This is the inward half of a toy robot's left foot, which rolls on smooth floors and carries up to 30 N; 100,000 a year. Measured from the ankle axis on the foot's joint plane, 38 mm above the floor and 55 from the robot's middle, it bears 3 mm shafts: the drive axle 46 ahead and 22 down (wheel face 28.7 in, shaft end 37), the roller axle 26 behind and 30.5 down (19 and 25), a gearbox's stay pin 3 behind and 13 down (23 and 25), a link's pin 13 ahead and 4 up (8 and 10), and the ankle pin itself, on which the shin's face stands 28.15 in. The outer half's screw bosses, 5.4 across, lie 67.5 ahead, 27 down (ending 4 out); 13.3 behind, 27.4 down (20 out); and 25.5 ahead, 5.5 up (2 in), and a separate sole, 64 wide, from 59 ahead to 35 behind and narrowing to 42 over its last 23, has side lips from 28 ahead to 8 behind, whose tops are 5.8 above the floor. The link, 7.6 wide, rises from its pin and swings 10° either way; the motor's two wires, 1.1 thick, rise 6 ahead at the joint plane.

Five shafts are held in this shell, so their posts decide its inside. I mould it in ABS, 1.6 mm thick, opening away from the joint plane; every shaft runs in that direction, and all bores come straight from the mould.

The posts for both axles end 0.3 mm from wheel and roller and take up their side play. Turning shafts get 3.15 mm bores; the stay pin and the link's pin, which don't turn, get 3.05. The ankle bearing is 5 mm long and stands 0.15 mm from the shin.

The underside is open for the sole, so gearbox and wheels can be laid in as one unit. A rib 0.3 mm above the sole's lip traps it when the halves close, and no screw is needed from below.

Three screws enter from this side, where the other foot hides them. Their wells end in sockets round the outer half's bosses and align the halves. A notch at the top lets the link and the motor's wires out.

The model, in CadQuery:

```python
"""Left foot inner.

The origin lies on the floor in the joint plane, 38 below the ankle axis. In the result x points ahead, y up and z inward;
until the last line mirrors it, x points back.
"""

import math
import cadquery as cq

WALL = 1.6
RELIEF = 1.2  # height of a raised panel
DRAFT = 0.6
PLAY = 0.15
TALL = 60  # taller than any half shell
SCREW_HOLE = 2.8
BOSS_D, WELL_D, WELL_WALL, WELL_FLOOR, SOCKET = 5.4, 5.6, 1.2, 1.8, 1.2
LEAD = 0.4  # lead-in of a bore or socket
ANKLE_Z = 38
FOOT_X = 55
PIN_D = 3
RUN = 0.15
LINK_AT = (-13, 4)
LINK_X = 51
LINK_HUB = 8
SHOE = [(-77, -22, 44, 43, 43, (0.8, 0.64), 9), (-35, -23, 44.5, 44, 44, (0.8, 0.65), 9), (-29, -23, 39, 44, 44, (0.8, 0.66), 9), (-20, -22, 27, 44, 44, (0.8, 0.76), 8), (-10, -21, 20, 44, 44, (0.8, 0.9), 8), (5, -21, 19.5, 43, 43, (0.8, 0.92), 8), (41, -21, 19.5, 41, 41, (0.8, 0.92), 8)]
TOE, HEEL, SOLE_Z = 36, 24, 2
SOLE, SOLE_TOP, SOLE_LIPS = [(-60, 0), (-59, 32), (12, 32), (35, 21), (35.5, 0)], 4.3, (-28, 8)
BAND = [(-62, 48), (-54, 33, 20), (-37, 19, 6), (-27, 12, 3), (33, 12, 2), (33, 16, 1), (-19, 16.5, 5), (-34, 34, 20), (-41, 52)]
TOWER, TOWER_W = [(-42, 8), (14, 8), (12, 36, 7), (-42, 41, 6)], 27
LUG, LUG_W = [(-38, 30), (10, 30), (7, 48, 7), (-14, 53, 7), (-38, 47)], 12
INSTEP = (-33, 49, 9, 11)  # y, z, diameter, half length
FOOT_SCREWS = [(-67.5, 11, 4), (13.3, 10.6, 20), (-25.5, 43.5, -2)]
WHEEL_D = 32
WHEEL_W = 5.4
WHEEL_X = 26
AXLE_Y = -46
ROLLER_D, ROLLER_W, ROLLER_X, ROLLER_Y = 15, 6, 16, 26
STAY_AT = (3, 25)
LINK_PIN_L = 20
FOOT_CASE_Z = (-23, -9)


def tan(degrees):
    return math.tan(math.radians(degrees))


def rect(x0, x1, y0, y1):
    return [(x0, y0), (x1, y0), (x1, y1), (x0, y1)]


def outline(corners, z=0, inset=0):
    """A closed wire of lines and corner arcs, moved in by inset."""
    points = [cq.Vector(c[0], c[1], z) for c in corners]
    turn = math.copysign(1, sum(p.cross(q).z for p, q in zip(points, points[1:] + points[:1])))
    bends = []
    for before, p, after, corner in zip(points[-1:] + points, points, points[1:] + points[:1], corners):
        a, b = (p - before).normalized(), (after - p).normalized()
        p = p + cq.Vector(-a.y - b.y, a.x + b.x, 0) * (turn * inset / (1 + a.dot(b)))
        if len(corner) > 2:
            r, half = max(corner[2] - inset * math.copysign(1, a.cross(b).z * turn), 0.2), math.acos(a.dot(b)) / 2
            bends.append((p - a * (r * math.tan(half)), p + (b - a).normalized() * (r * (1 / math.cos(half) - 1)), p + b * (r * math.tan(half))))
        else:
            bends.append((p,))
    edges = []
    for bend, following in zip(bends, bends[1:] + bends[:1]):
        edges += [cq.Edge.makeThreePointArc(*bend)] if len(bend) > 1 else []
        edges.append(cq.Edge.makeLine(bend[-1], following[0]))
    return cq.Wire.assembleEdges(edges)


def prism(corners, z0, z1, draft=DRAFT, inset=0):
    """An outline at z0 that narrows toward z1; a negative draft widens it."""
    wires = [outline(corners, z0, inset), outline(corners, z1, inset + abs(z1 - z0) * tan(draft))]
    return cq.Workplane(obj=cq.Solid.makeLoft(wires, True))


def peg(x, y, d, z0, z1, draft=DRAFT):
    """A round post, d across at z0, that narrows toward z1."""
    base, h = cq.Plane((x, y, z0), (0.8, 0.6, 0), (0, 0, z1 - z0)), abs(z1 - z0)
    post = cq.Solid.makeCone(d / 2, d / 2 - h * tan(draft), h) if draft else cq.Solid.makeCylinder(d / 2, h)
    return cq.Workplane(obj=post.moved(cq.Location(base)))


def lead_in(x, y, d, z):
    """The chamfer at the mouth of a bore that runs up from z."""
    return peg(x, y, d + 2 * LEAD + 0.2, z - 0.1, z + LEAD + 0.1, 45)


def tube(x, y, d, bore, z0, grip=0):
    """A hollow post with its free end at z0; its tapered bore has its size grip further in."""
    return (
        peg(x, y, d, z0, TALL, -DRAFT)
        .cut(peg(x, y, bore + 2 * (grip + 1) * tan(DRAFT), z0 - 1, TALL + 1))
        .cut(lead_in(x, y, bore, z0))
    )


def rib(x0, x1, y0, y1, z0=0, z1=TALL):
    """A rib with its free edge at z0."""
    return prism(rect(x0, x1, y0, y1), z0, z1, -DRAFT)


def gap(x0, x1, y0, y1, depth):
    """A notch that opens to the parting."""
    return prism(rect(x0, x1, y0, y1), -1, depth)


def joined(first, *others):
    for other in others:
        first = first.union(other)
    return first


def section(place, a0, a1, height, full0, full1, crown, foot, lean):
    """Half a cross-section, from a1 over the crown to a0. Fullness 0.55 is an ellipse, 1 nearly square."""
    rise = height - foot
    lean = min(lean * rise, 0.2 * (a1 - a0))
    net = [(a1, foot), (a1 - lean * full1, foot + rise * full1), (crown + (a1 - lean - crown) * full1, height),
           (crown + (a0 + lean - crown) * full0, height), (a0 + lean * full0, foot + rise * full0), (a0, foot)]
    net = [cq.Vector(place, a, z) for a, z in net]
    arch = cq.Edge.makeSpline(
        [net[0], (net[2] + net[3]) * 0.5, net[5]],
        tangents=[(net[1] - net[0]) * 3, (net[3] - net[2]) * 1.5, (net[5] - net[4]) * 3],
        parameters=[0.0, 1.0, 2.0],
        scale=False,
    )
    return cq.Wire.assembleEdges([arch, cq.Edge.makeLine(net[-1], net[0])])


def domed(row, depth):
    """Rows that close an end over depth."""
    place, a0, a1, height, full0, full1, crown = row
    return [(place + depth * (1 - math.sqrt(1 - f * f)), crown + (a0 - crown) * f, crown + (a1 - crown) * f, height * f, full0, full1, crown)
            for f in (0.07, 0.2, 0.3, 0.4, 0.5, 0.6, 0.7, 0.8, 0.87, 0.93, 0.97, 0.99, 1)]


def even(rows, count):
    """Rows at even steps, on curves that pass through the given ones and never overshoot them."""
    steps = [math.hypot(b[0] - a[0], max(abs(v - u) for u, v in zip(a[1:4], b[1:4]))) for a, b in zip(rows, rows[1:])]
    rates = [[(v - u) / h for u, v in zip(a, b)] for a, b, h in zip(rows, rows[1:], steps)]
    slopes = [rates[0], *([2 * p * q / (p + q) if p * q > 0 else 0 for p, q in zip(a, b)] for a, b in zip(rates, rates[1:])), rates[-1]]
    out = []
    for i in range(count):
        s, k = i * sum(steps) / (count - 1), 0
        while k < len(steps) - 1 and s > steps[k]:
            s, k = s - steps[k], k + 1
        t, h = s / steps[k], steps[k]
        out.append([(1 + 2 * t) * (1 - t) ** 2 * a + t * (1 - t) ** 2 * h * p + t * t * (3 - 2 * t) * b + t * t * (t - 1) * h * q
                    for a, b, p, q in zip(rows[k], rows[k + 1], slopes[k], slopes[k + 1])])
    return out


def body(rows, inset, start, end, count):
    """One half of a sculpted body, moved in by inset; start and end are the depths of its domes. An inset body reaches 1 past the parting."""
    rows = [(*r[:4], *r[5], r[6]) for r in rows]
    rows = domed(rows[0], start) + rows[1:-1] + domed(rows[-1], -end)[::-1]
    rows, sections = even(rows, count), []
    for k, (place, a0, a1, height, *shape) in enumerate(rows):
        before, after = rows[max(k - 1, 0)], rows[min(k + 1, count - 1)]
        rates = [(after[i] - before[i]) / (after[0] - before[0]) * way for i, way in ((1, -1), (2, 1), (3, 1))]
        in_dome = place < rows[0][0] + start or place > rows[-1][0] - end
        slide = sum(rates) / 3 / math.hypot(1, sum(rates) / 3) if in_dome else 0  # in a dome the wall is measured along the body too
        d0, d1, dz = [inset * (min(math.hypot(1, rate) - slide * rate, 1.1) if slide else math.hypot(1, rate)) for rate in rates]
        lean = tan(1.2) * min(math.hypot(1, max(map(abs, rates[:2]))), 4)
        foot = -1 if abs(inset) > PLAY else 0
        sections.append(section(place + inset * slide, a0 + d0, a1 - d1, height - dz, *shape, foot, lean))
    return cq.Workplane(obj=cq.Solid.makeLoft(sections))


def inside():
    """All that lies within the middle of a half shell's wall or below its parting: ribs and bosses end there."""
    below = cq.Workplane(origin=(0, 0, -TALL)).box(900, 900, TALL, centered=(True, True, False))
    return foot_skin(WALL / 2).union(below)


def raised(surface, corners):
    """A panel that stands out as far as the given surface."""
    return surface.intersect(prism(corners, 0, TALL))


def wells(screws):
    """Each well ends in a socket that takes the end of its boss, and so locates the halves."""
    socket = BOSS_D + 0.25
    return [
        peg(x, y, WELL_D + 2 * WELL_WALL, -level - SOCKET, TALL, -DRAFT)
        .cut(peg(x, y, socket, -level, -level - 2 * SOCKET, 0))
        .cut(lead_in(x, y, socket, -level - SOCKET))
        for x, y, level in screws
    ]


def well_bores(screws):
    return [
        peg(x, y, WELL_D, WELL_FLOOR - level, TALL + 5, -DRAFT)
        .union(peg(x, y, SCREW_HOLE, -level - 0.5, WELL_FLOOR - level + 1, 0))
        for x, y, level in screws
    ]


def shoe_body(t):
    return body(SHOE, t, start=TOE, end=HEEL, count=34)


def foot_skin(t):
    y, z, d, long = INSTEP
    foot = -0.5 if t else 0
    shoe = shoe_body(t).intersect(prism(rect(-100, 60, SOLE_Z, 80), -2, TALL, inset=t))
    return shoe.union(joined(
        prism(TOWER, foot, TOWER_W - t, inset=t),
        prism(LUG, foot, LUG_W - t, inset=t),
        peg(y, z, d - 2 * t, foot, long - t),
        peg(0, ANKLE_Z, 12 - 2 * t, foot, TOWER_W + 1 - t),
    ))


def foot_openings():
    hatch = [(SOLE[0][0], -1), *SOLE[1:-1], (SOLE[-1][0], -1)]
    return [
        peg(0, ANKLE_Z, PIN_D + RUN, 20, TALL, 0),
        *well_bores(FOOT_SCREWS),
        cq.Workplane("XZ").polyline(hatch).close().extrude(-(SOLE_TOP + 0.1)),
        gap(LINK_AT[0] - 6.3, 4, 46, 60, 8.7),
    ]


def foot():
    link = LINK_HUB / 2 + PLAY + FOOT_X - LINK_X
    ledge = SOLE_TOP + 1.7
    shell = foot_skin(0).union(raised(shoe_body(-RELIEF), BAND)).cut(foot_skin(WALL))
    bearings = [
        tube(AXLE_Y, WHEEL_D / 2, 6.6, PIN_D + RUN, WHEEL_X + WHEEL_W / 2 + 0.3, 5),
        tube(ROLLER_Y, ROLLER_D / 2, 5.6, PIN_D + RUN, ROLLER_X + ROLLER_W / 2 + 0.3, 4),
        tube(*STAY_AT, 6, PIN_D + 0.05, 0.3 - FOOT_CASE_Z[0], 2),
        tube(LINK_AT[0], ANKLE_Z + LINK_AT[1], 6, PIN_D + 0.05, link, LINK_PIN_L / 2 - link),
        peg(0, ANKLE_Z, 6.4, TOWER_W - 4, TALL, -DRAFT),
    ]
    keeper = rib(*SOLE_LIPS, ledge + 0.1, ledge + 1.3, SOLE[1][1] - 2)
    shell = shell.union(joined(*bearings, keeper, *wells(FOOT_SCREWS)).intersect(inside()))
    for opening in foot_openings():
        shell = shell.cut(opening)
    return shell


shape = foot()

result = shape.mirror("YZ")
```
